This beam closes the front of a desktop router's base and stands on the bench. Datum: the middle of its front face's bottom edge; x right, y back, z up, in mm.

- Two 12 mm guide rods end at x ±110, y 5, z 30. Each has an M6 thread in its end and brings up to 150 N sideways.
- The drive screw's bearing, 30 across and 9 wide, is centred at x 0, z 30. Its rear face lies at y 15.2, 0.2 proud of the beam, so that a 3 mm retainer plate clamps its outer ring. It pushes up to 680 N either way. In front of it the screw's end, with its circlip, reaches y 3.6.
- The retainer has M4 threads at (x 15, z 45) and (x -15, z 15).
- The bed plates lie on top at z 60, with M6 clearance holes at x ±30 and ±90, y 7.5.

The rear beam is to have the same length, and moving posts pass its ends at x ±138. Expect chips and dust. We need 500 a year.

Every seat lies on the line z 30, so the section is solid there. At 500 a year a die for a 15 x 60 profile in 6063-T6 is worthwhile. It is sawn to 266 mm, which leaves 5 mm to each post at the rear beam, then milled from both faces and anodised.

The rod sockets are 12.02 mm, 10 deep, with a 5 mm floor for an M6 screw. A 3 mm rear groove leaves 7 mm of unbroken ring: 150/(12 × 7) = 1.8 MPa.

The bearing seat is 29.98 mm and 8.8 deep, which leaves the ring 0.2 proud. Its shoulder is bored 24 mm to touch the outer ring only. The seat breaks 0.8 mm into the front slots; 5 mm of its ring stays whole. The 24 mm bore is 12.4 deep and clears the screw's end by 1 mm. It opens into both front slots, which leave about half the shoulder, some 125 mm²: 680/125 = 5.4 MPa, which is little. Dust can reach the bearing that way, so it must be a sealed one, 6200-2RS.

The retainer's screw heads sink into 11 mm counterbores. A slot in the top edge takes the bed's M6 nuts. The bottom edge has two shallow notches.

The part in CadQuery (millimetres):

```python
"""Front beam."""

import cadquery as cq

LEAD_IN = 0.5  # chamfer at the mouth of each seat
CLEAR = {2: 2.4, 2.5: 2.9, 3: 3.4, 4: 4.5, 5: 5.5, 6: 6.6}  # clearance holes
SLOT_PITCH = 30
FLAT_T = 15
FLAT_END_SLOT = [(4, 0), (4, 2), (5.5, 2), (5.5, 8.1), (2.6, 11)]
FLAT_WALL = 2
EDGE_SLOT = [(3.3, 0), (3.3, 2), (5.3, 2), (5.3, 7.5)]
BEAM_SLOT, BEAM_GROOVE = [*FLAT_END_SLOT[:3], (5.5, 7)], [(4, 0), (4, 3)]  # shallow, so that most of each seat's depth lies in solid metal
DIE_RADIUS = 0.5
ROD_SOCKET = 12.02
LIGHT_PRESS = 0.02
BEARING_D = 30
BEARING_W = 9
BEARING_PROUD = 0.2  # the drive screw's bearing stands this far out of its seat, so that the retainer clamps its outer ring
FIXED_SEAT_DEPTH = BEARING_W - BEARING_PROUD
RETAINER_HOLE = 24
RELIEF_DEPTH = 12.4
HEAD_SEAT, HEAD_SINK = 7.5, 11  # counterbore for an M4 head in a slot
BEAM_L, BEAM_H = 266, 60
NOTCH_X, NOTCH_W, NOTCH_H, NOTCH_R = 74, 42, 6.5, 6
Y_ROD_X, Y_Z, Y_SOCKET = 110, BEAM_H / 2, 10
SIDES = (-1, 1)


def seat(x, d, depth):
    """A bore with its lead-in, sunk from the beam's back."""
    r = d / 2
    return (
        cq.Workplane("XY", origin=(x, FLAT_T, Y_Z))
        .polyline([(0, 0), (r + LEAD_IN, 0), (r, -LEAD_IN), (r, -depth), (0, -depth)])
        .close()
        .revolve(360, (0, 0, 0), (0, 1, 0))
    )


def slot(origin, inward, half):
    """A T-slot along the beam, from its mouth at origin."""
    (x, y), (ix, iy) = origin, inward
    side = [(half[0][0], -1), *half[1:]]
    points = side + [(-u, d) for u, d in reversed(side)]
    return (
        cq.Workplane("YZ")
        .polyline([(x + u * iy + d * ix, y - u * ix + d * iy) for u, d in points])
        .close()
        .extrude(BEAM_L / 2, both=True)
    )


def beam_section():
    """The end beams' heavy 15 x 60: solid along the line of the rods and the screw."""
    body = cq.Workplane("XY").box(BEAM_L, FLAT_T, BEAM_H, centered=(True, False, False))
    for s in SIDES:
        body = body.cut(slot((0, Y_Z + s * SLOT_PITCH / 2), (1, 0), BEAM_SLOT))
    body = body.cut(slot((FLAT_T, Y_Z), (-1, 0), BEAM_GROOVE))
    body = body.edges("|X").filter(lambda e: 1 < e.Center().z < BEAM_H - 1).fillet(DIE_RADIUS)

    # One edge slotted, the other closed.
    channel = cq.Workplane("XY", origin=(0, FLAT_WALL, FLAT_WALL)).box(
        BEAM_L, FLAT_T - 2 * FLAT_WALL, EDGE_SLOT[-1][1] - FLAT_WALL, centered=(True, False, False)
    )
    # centre line for marking out
    mark = cq.Workplane("YZ").center(0, BEAM_H / 2).circle(0.35).extrude(BEAM_L / 2, both=True)
    return body.cut(slot((FLAT_T / 2, BEAM_H), (0, -1), EDGE_SLOT)).cut(channel).cut(mark)


def end_beam():
    notches = (
        cq.Workplane("XZ")
        .pushPoints([(s * NOTCH_X, 0) for s in SIDES])
        .placeSketch(cq.Sketch().rect(NOTCH_W, 2 * NOTCH_H).vertices().fillet(NOTCH_R))
        .extrude(-FLAT_T)
    )
    body = beam_section().cut(notches)
    for s in SIDES:
        body = body.cut(seat(s * Y_ROD_X, ROD_SOCKET, Y_SOCKET))
    return (
        body.copyWorkplane(cq.Workplane("XZ"))
        .pushPoints([(s * Y_ROD_X, Y_Z) for s in SIDES])
        .hole(CLEAR[6])
    )


# seat of the Y screw's fixed bearing
relief = cq.Workplane("XZ", origin=(0, FLAT_T, Y_Z)).circle(RETAINER_HOLE / 2).extrude(RELIEF_DEPTH)
beam = end_beam().cut(seat(0, BEARING_D - LIGHT_PRESS, FIXED_SEAT_DEPTH)).cut(relief)

# retainer screws, sunk in the slots
beam = (
    beam.copyWorkplane(cq.Workplane("XZ"))
    .pushPoints([(s * SLOT_PITCH / 2, Y_Z + s * SLOT_PITCH / 2) for s in SIDES])
    .cboreHole(CLEAR[4], HEAD_SEAT, HEAD_SINK)
)

result = beam
```
